A camera head of 1.2 kg hangs between two arms and tilts on stubs fixed to them. This bracket carries the arms and turns with the pan shaft. Datum: pan axis, on the face of the base plate beneath; sizes in mm.
- Pan shaft: a 20 mm post through the middle, and six M3 countersunk screws at radius 15, two of them on the line across.
- Base plate: M2 threads at −62 and 52 across, 10 to each side.
- Tilt axis: 59 up. The stubs' outer ends lie at −81 and 71 across.
- Each stub: M4 thread 5.5 above the axis; two 3 mm dowels 4.4 above it and 5.8 to each side.
- Room for each arm: 1 inboard of the stub's end to 3 outboard. The head's belly swings at radius 52, and its back at 55.5; the back points straight down when the lens looks straight up.
- Loads: 1.6 N m about the tilt axis on one stub; the head's 12 N sideways on one arm.
- Splashes. 100 a year.

Each arm has only 4 mm of room, with the swinging head 1 mm away, so stiffness decides. I fold the bracket from 2 mm steel, S355. If the head hangs sideways on one arm, that arm bends by 12 × 57³ / (3 × 210,000 × 20) = 0.18 mm. The base bends too, over up to 67 mm from the shaft's screws to the arm, and tips the arm by a further 12 × 57² × 67 / (210,000 × 20) = 0.62 mm if the base plate gives no help. Together that is 0.80 mm of the 1 mm gap. In aluminium it would be three times as much, and the head would rub. The stress is 12 × 57 / 20 = 34 MPa.

The arms are 30 mm wide with round tops. The base widens to a lobe of 21 mm radius round the post, to take the six countersunk screws. It stays 5 mm below the head's belly, but only 59 − 55.5 − 2 = 1.5 mm below its back when the lens looks straight up. The M2 screws' pan heads, 1.6 mm high, lie 10 mm to the side, where the back still clears them by 0.6 mm.

Tilt torque goes through the dowels, not the screw: 1600 / 11.6 = 138 N on each, or 23 MPa on the sheet. Their holes are reamed in line after bending, because a fold would not keep both arms true enough. The blank is cut by laser, and the finished yoke is painted against rust, with the dowel holes plugged: they are only 0.02 mm larger than the dowels.

CAD program (CadQuery, mm):

```python
"""Yoke. The origin lies on the pan axis at ground level; the brief's datum, the base plate's face, is at z = 127."""

import cadquery as cq

PIN_PRESS = 0.02
WALL = 2.5
DECK_Z = 120
SHEET_T = 2
BEND_R = 2
TOP_Z = DECK_Z - WALL
TILT_Z = 186
HEAD_X = -5
POST_D = 20
COLLAR_T = 3.5
COLLAR_BOLT_R = 15
COLLAR_BOLTS = 6
RISER_H = 4
BASE_Z, BASE_L, YOKE_HALF, YOKE_W, LOBE_R = TOP_Z + COLLAR_T + RISER_H, 136, 78, 30, 21
BASE_SCREWS = [(HEAD_X + s * 57, y) for s in (1, -1) for y in (-10, 10)]
STUB_SCREW, STUB_DOWELS = (0, 5.5), [(s * 5.8, 4.4) for s in (1, -1)]  # the dowels centre and clock each stub, and carry the tilt torque
STUB_DOWEL = (3, 10)
CLEAR = {2: 2.4, 2.5: 2.9, 3: 3.4, 4: 4.5, 5: 5.5, 6: 6.6}


def base_plate(length, z):
    return (
        cq.Workplane("XY", origin=(HEAD_X, 0, z))
        .rect(length, YOKE_W)
        .extrude(SHEET_T)
        .union(cq.Workplane("XY", origin=(0, 0, z)).circle(LOBE_R).extrude(SHEET_T))
        .edges("|Z")
        .edges(cq.selectors.BoxSelector((-LOBE_R, -LOBE_R, z - 1), (LOBE_R, LOBE_R, z + SHEET_T + 1)))
        .fillet(25)
    )


z = BASE_Z + SHEET_T

# The bent sheet, with round ends to its arms
inside = (
    cq.Workplane("XY", origin=(HEAD_X, 0, z + SHEET_T))
    .box(2 * (YOKE_HALF - SHEET_T), 2 * YOKE_W, TILT_Z + YOKE_W - z, centered=(True, True, False))
    .edges("|Y and <Z")
    .fillet(BEND_R)
)
yoke = (
    cq.Workplane("YZ", origin=(HEAD_X, 0, 0))
    .moveTo(-YOKE_W / 2, z)
    .lineTo(YOKE_W / 2, z)
    .lineTo(YOKE_W / 2, TILT_Z)
    .threePointArc((0, TILT_Z + YOKE_W / 2), (-YOKE_W / 2, TILT_Z))
    .close()
    .extrude(YOKE_HALF, both=True)
    .edges("|Y and <Z")
    .fillet(BEND_R + SHEET_T)
    .cut(inside)
    .union(base_plate(BASE_L, z))
)

# Stub screws and dowels, through both arms
arm = cq.Workplane("YZ", origin=(HEAD_X + YOKE_HALF, 0, TILT_Z))
yoke = yoke.copyWorkplane(arm).pushPoints([STUB_SCREW]).hole(CLEAR[4])
yoke = yoke.copyWorkplane(arm).pushPoints(STUB_DOWELS).hole(STUB_DOWEL[0] + PIN_PRESS)

# Post, collar bolts (ISO 10642 heads) and base screws
floor = cq.Workplane("XY", origin=(0, 0, z + SHEET_T))
yoke = yoke.copyWorkplane(floor).pushPoints([(0, 0)]).hole(POST_D + 0.2)
yoke = (
    yoke.copyWorkplane(floor)
    .polarArray(COLLAR_BOLT_R, 0, 360, COLLAR_BOLTS)
    .cskHole(CLEAR[3], 2 * 1.12 * 3, 90)
)
yoke = yoke.copyWorkplane(floor).pushPoints(BASE_SCREWS).hole(CLEAR[2])

result = yoke
```
